- Guides cooling air from a planer's motor into its fan, and from the fan into a side duct.
- Datum: the motor's axis (y rearward, z toward the sole), and x from the end of a bearing bracket's spigot.
- It is held between that spigot, about 96 mm outside and 90 mm inside, and rib shoulders in the housing at x = 16.
- Chamber, at its mouth (x = -2.5): a 96 mm circle plus the areas y -23 to 23, z 34 to 47.5; y -39 to -20, z 24 to 33.5; y -43 to 0, z -48 to -16; and the triangle (0, -0.5), (40, -26), (59, -0.5), its last corner rounded to 2.5 mm. The corner beyond y = -35, z = -33 is filled. From the mouth the walls lean in by 0.6°.
- Fan: 76 mm across, blades up to x = 12, 25,000 rpm.
- Windings start at x = 22.
- Duct opening: in the wall on the -y side, z -18 to 7.
- Warm air with wood dust. 30,000 a year.

Air that leaks round the fan cools nothing, so the baffle has to close the whole odd-shaped chamber and leave only an eye in front of the fan. That outline suits injection moulding, in PA6-GF30.

A 2 mm flange follows the chamber at x = 14 to 16, which leaves 2 mm to the fan's blades. It is drawn 0.35 mm inside the outline of the chamber's mouth, but the chamber's draft takes 0.17 mm of that by x = 14, so the room is about 0.18 mm all round. The eye is 58 mm wide, so the blades have over 8 mm of radius beyond it in which to throw the air outward. A short collar round the eye ends at x = 19, 3 mm before the windings.

From the flange a 95 mm skirt runs back to the bracket's spigot, which traps the baffle against the rib shoulders without a screw. The skirt surrounds the fan and is open only toward the duct. On that side the flange has a small flat, about 0.8 mm from the chamber's wall, where the mould's gate can leave its scar without touching the housing.

The model, in OpenSCAD:

```openscad
/*
Baffle. A funnel before the fan. Its flange fills the chamber, and its skirt opens toward the chip duct; a flat there keeps the gate's scar off the housing.

The origin is the brief's datum, but x, y and z here are the brief's y, z and x. The chamber is drawn in the planer's side view, with the motor's axis at MOTOR, and then moved to the origin.
*/

$fn = 96;

WALL = 2.5;
RIB_T = 2.2;
DRAFT = 1;
GAP = 0.35;
REBATE = 14;
MOTOR = [70, -64];
CHAMBER_D = 96;
BAFFLE_H = 16;
BAFFLE_D = 95;
BAFFLE_EYE = 58;
BAFFLE_FLAT = 47;
BODY_TOP = -114.5;
TOP_POCKET = [21, BODY_TOP + WALL, 33, -99.5];
eps = 0.01;

function polar(r, angle, about = [0, 0]) = about + r * [cos(angle), sin(angle)];

// A block on z; its walls lean in by the draft.
module oblong(u0, v0, u1, v1, z, height) {
    size = [u1 - u0, v1 - v0];
    lean = 2 * height * tan(DRAFT);
    translate([(u0 + u1) / 2, (v0 + v1) / 2, z])
        linear_extrude(height, scale = [1 - lean / size[0], 1 - lean / size[1]])
            square(size, center = true);
}

module disc(d, z, height, centre = [0, 0]) {
    translate([centre[0], centre[1], z])
        cylinder(h = height, r1 = d / 2, r2 = d / 2 - height * tan(DRAFT), $fn = 360);
}

// The chamber's pointed corner, rounded at its far end only.
module tip() {
    start = [MOTOR[0], MOTOR[1] - 0.5];
    low = polar(CHAMBER_D / 2 - 0.2, -33, MOTOR);
    end = [129, MOTOR[1] - 0.5];
    angle = atan2(end[1] - low[1], end[0] - low[0]);
    centre = polar(-WALL / sin(angle / 2), angle / 2, end);
    steps = 32;
    polygon(concat(
        [start, low],
        [for (i = [0:steps]) polar(WALL, angle - 90 + i * (180 - angle) / steps, centre)]
    ));
}

// The motor chamber's section: round, but run out into the corners to keep the walls even.
module chamber(z, height) {
    pocket_u = TOP_POCKET[2] + RIB_T + GAP;
    pocket_v = TOP_POCKET[3] + RIB_T + GAP;
    corners = [
        [47 + GAP, -30 + GAP, 93 - GAP, -REBATE - WALL - GAP],
        [31.1 + GAP, -40 + GAP, 50 - GAP, -30.5 - GAP],
        // the last corner takes two blocks, which step round the brief's filled corner, a pocket in the housing's outside
        [pocket_u, BODY_TOP + WALL + 0.1 + GAP, MOTOR[0] - GAP, -80 - GAP],
        [26.8 + GAP, pocket_v, MOTOR[0] - GAP, -80 - GAP],
    ];
    disc(CHAMBER_D - 2 * GAP, z, height, MOTOR);
    for (c = corners)
        oblong(c[0], c[1], c[2], c[3], z, height);

    hull() {
        translate([0, 0, z])
            linear_extrude(eps)
                offset(delta = -GAP) tip();
        translate([0, 0, z + height - eps])
            linear_extrude(eps)
                offset(delta = -GAP - height * tan(DRAFT)) tip();
    }
}

module baffle_room() {
    disc(BAFFLE_D - 4, -eps, BAFFLE_H - 2 + 2 * eps);
    oblong(-50, -18, -30, 7, -eps, BAFFLE_H - 2 + 2 * eps);
}

module flat() {
    rotate([90, 0, 0])
        linear_extrude(20, center = true)
            polygon([
                [-50, BAFFLE_H - 2 - eps],
                [-BAFFLE_FLAT - eps * tan(DRAFT), BAFFLE_H - 2 - eps],
                [-BAFFLE_FLAT + (2 + eps) * tan(DRAFT), BAFFLE_H + eps],
                [-50, BAFFLE_H + eps],
            ]);
}

// flange, with its flat
module flange() {
    difference() {
        translate([-MOTOR[0], -MOTOR[1], 0])
            chamber(BAFFLE_H - 2, 2);
        flat();
    }
}

// skirt, narrowing downward
module skirt() {
    translate([0, 0, BAFFLE_H - 2])
        mirror([0, 0, 1])
            disc(BAFFLE_D, 0, BAFFLE_H - 2);
}

module baffle() {
    difference() {
        union() {
            flange();
            disc(BAFFLE_EYE + 4, BAFFLE_H, 3);
        }
        disc(BAFFLE_EYE, BAFFLE_H - 2 - eps, 5 + 2 * eps);
    }
    difference() {
        skirt();
        baffle_room();
    }
}

baffle();
```
